Job: the double-acting piston of a compact gripper, in a 25 mm hard-anodised bore at up to 8 bar. Stroke is 4.3 mm. Datum: centre of the bore floor, piston down.

It stops on the floor when down. When up, it stops on a fixed nose, 14 mm in diameter, whose end is 9.1 mm above the floor. Around the nose, the cylinder's lid is 12.7 mm above the floor. Air enters through the wall at 0.9 mm and 12.4 mm.

The rod is 7.96 mm in diameter and ends 3.7 mm above the floor. It has an M4 thread for a countersunk screw from below, and it must be centred and sealed against leakage past the screw.

If one jaw meets the work first, the rod is pushed sideways, and metal must not touch the bore. Use stock rings: O-rings 22 x 1.5 and 4 x 1, and a split PTFE guide ring 25 x 21.9 x 2.5.

1,500 a year, greased.

Height is the main problem: seal, guide ring and rod joint must fit under and around the fixed nose. I put the hub's stop face at 4.8 mm, which gives the 4.3 mm stroke, and let the rim rise round the nose to 7.9 mm. The 15.5 mm dish clears the nose, and the rim stops 0.5 mm short of the lid.

The rim is 24.7 mm in diameter, so only the rings touch the bore. The guide ring sits low, far from the rod's bearing, and the O-ring above it is squeezed 17%.

A pilot 8 mm wide and 1.1 mm deep centres the rod. The small O-ring lies under the rod's end in a 0.8 mm seat and shuts the path past the screw. A 14 mm foot, 1 mm high, lets air spread below the piston.

Every feature is round, so it is turned from aluminium 6061-T6 bar in two chuckings.

The model, in CadQuery:

```python
"""Piston."""

import cadquery as cq

LEAD_IN = 0.3
M4_CLEARANCE = 4.5
BORE_D = 25
ROD_BORE = 8
PISTON_H, PISTON_PLAY, PISTON_LAND = 7.9, 0.3, 0.8  # only its seal and guide ring touch the bore
PISTON_FOOT_D, PISTON_FOOT_H = 14, 1  # end stop that lets the air under it
DISH_D, HUB_H, PILOT_DEPTH = 15.5, 4.8, 1.1  # room for the flange's nose, and the seat that centres the rod
PISTON_GROOVE_D = 22.5
PISTON_GROOVE_W = 2
GUIDE_GROOVE_D = 21.9
GUIDE_W = 2.5
HUB_SEAT_D = 6.2
HUB_SEAT_DEPTH = 0.8
FLAT_D = 8.96
FLAT_SUNK = 0.1
PISTON_D = BORE_D - PISTON_PLAY
GUIDE_Z = PISTON_FOOT_H + PISTON_LAND
PISTON_SEAL_Z = PISTON_H - PISTON_LAND - PISTON_GROOVE_W / 2
DISH_DEPTH = PISTON_H - HUB_H

# z = 0 is the foot that stops on the bore's floor
piston = (
    cq.Workplane("XY", origin=(0, 0, PISTON_FOOT_H))
    .circle(PISTON_D / 2)
    .extrude(PISTON_H - PISTON_FOOT_H)
    .edges("%CIRCLE")
    .chamfer(LEAD_IN)
    .faces("<Z")
    .workplane(origin=(0, 0, 0))
    .circle(PISTON_FOOT_D / 2)
    .extrude(PISTON_FOOT_H)
)

# Grooves of the seal and the guide ring
grooves = (
    cq.Workplane("XZ")
    .moveTo(PISTON_D / 2, PISTON_SEAL_Z)
    .rect(PISTON_D - PISTON_GROOVE_D, PISTON_GROOVE_W)
    .moveTo(PISTON_D / 2, GUIDE_Z + GUIDE_W / 2)
    .rect(PISTON_D - GUIDE_GROOVE_D, GUIDE_W)
    .revolve(360, (0, 0, 0), (0, 1, 0))
)
piston = piston.cut(grooves)

# Dish, pilot for the rod, seat of the hub's seal and countersink for the screw
piston = (
    piston.faces(">Z")
    .workplane(origin=(0, 0, 0))
    .hole(DISH_D, DISH_DEPTH)
    .faces(">Z")
    .workplane(origin=(0, 0, 0))
    .hole(ROD_BORE, DISH_DEPTH + PILOT_DEPTH)
    .faces(">Z")
    .workplane(origin=(0, 0, 0))
    .hole(HUB_SEAT_D, DISH_DEPTH + PILOT_DEPTH + HUB_SEAT_DEPTH)
    .faces("<Z")
    .workplane(origin=(0, 0, 0))
    .cskHole(M4_CLEARANCE, FLAT_D + 2 * FLAT_SUNK, 90)
)

result = piston
```
